- Shields four hydraulic hose ends behind a log grapple's rotator from branches and stems.
- Datum: the rotator's axis, and the top of the 4 mm base plate on which the band stands. The base is flat to 93 mm on either side, where it bends down with a 9 mm outside radius, and reaches 168 mm behind the axis.
- The hose ends lie within 59 mm of the middle and 145 mm behind the axis. Their crimped sleeves end 61 mm up; the hoses go on upward.
- The port block is 121 mm wide, 20 mm high, and ends 86 mm behind the axis.
- A fork swings sideways in front. Its rear face is 60 mm behind the axis; the nut on its pin reaches 90 mm, within 18 mm of the middle.
- Knocks and scraping, but no lifting load.
- 150 a year.

Branches come from behind and from the sides, while the hoses need the top open. A band of 4 mm S355 sheet, laser-cut and bent four times, gives that shape without corner welds.

It is 200 mm wide outside. Its back stands 162 mm behind the axis, 13 mm clear of the hose ends. At 110 mm high, it covers the crimped sleeves and the first 49 mm of hose.

The front edges are turned inward, which stiffens the sides. These returns begin 68 mm behind the axis, 8 mm from the swinging fork, and leave 116 mm open between them for the nut.

That gap is narrower than the port block. The returns are therefore cut away over the lowest 42 mm; without this they would hit the block. The lower edge is welded to the base; the sides stand over its bends, where the weld fills a gap of up to 3.3 mm.

The part in FreeCAD (millimetres):

```python
"""Guard band. The origin is at the middle of its lower edge, on the outside of the back: 162 mm behind the rotator's axis, on top of the base. y points up, and z forward to the axis."""

import FreeCAD as App
import Part
from FreeCAD import Vector

GUARD_T = 4
GUARD_BACK = 168
BAND_W, BAND_H, BAND_FRONT, BAND_R, BAND_RETURN, BAND_RELIEF = 200, 110, 68, 8, 30, 42
BAND_BACK = GUARD_BACK - 6
BAND_DEPTH = BAND_BACK - BAND_FRONT


def rounded_box(inset, radius):
    """A block as high as the band, inset from its outside, with its upright edges rounded."""
    block = Part.makeBox(BAND_W - 2 * inset, BAND_H, BAND_DEPTH - 2 * inset, Vector(-BAND_W / 2 + inset, 0, inset))
    upright = [e for e in block.Edges if e.BoundBox.YLength > BAND_H / 2]
    return block.makeFillet(radius, upright)


band = rounded_box(0, BAND_R + GUARD_T).cut(rounded_box(GUARD_T, BAND_R))

# the gap between the returns
gap = BAND_W - 2 * (BAND_R + GUARD_T + BAND_RETURN)
band = band.cut(Part.makeBox(gap, 3 * BAND_H, BAND_DEPTH, Vector(-gap / 2, -BAND_H, BAND_DEPTH / 2)))

# open under the returns, to clear the port block and leave room for a spanner
relief_z = BAND_DEPTH - BAND_R - GUARD_T - 6
band = band.cut(Part.makeBox(2 * BAND_W, 2 * BAND_RELIEF, BAND_W, Vector(-BAND_W, -BAND_RELIEF, relief_z)))

result = band.removeSplitter()
Part.show(result)
```
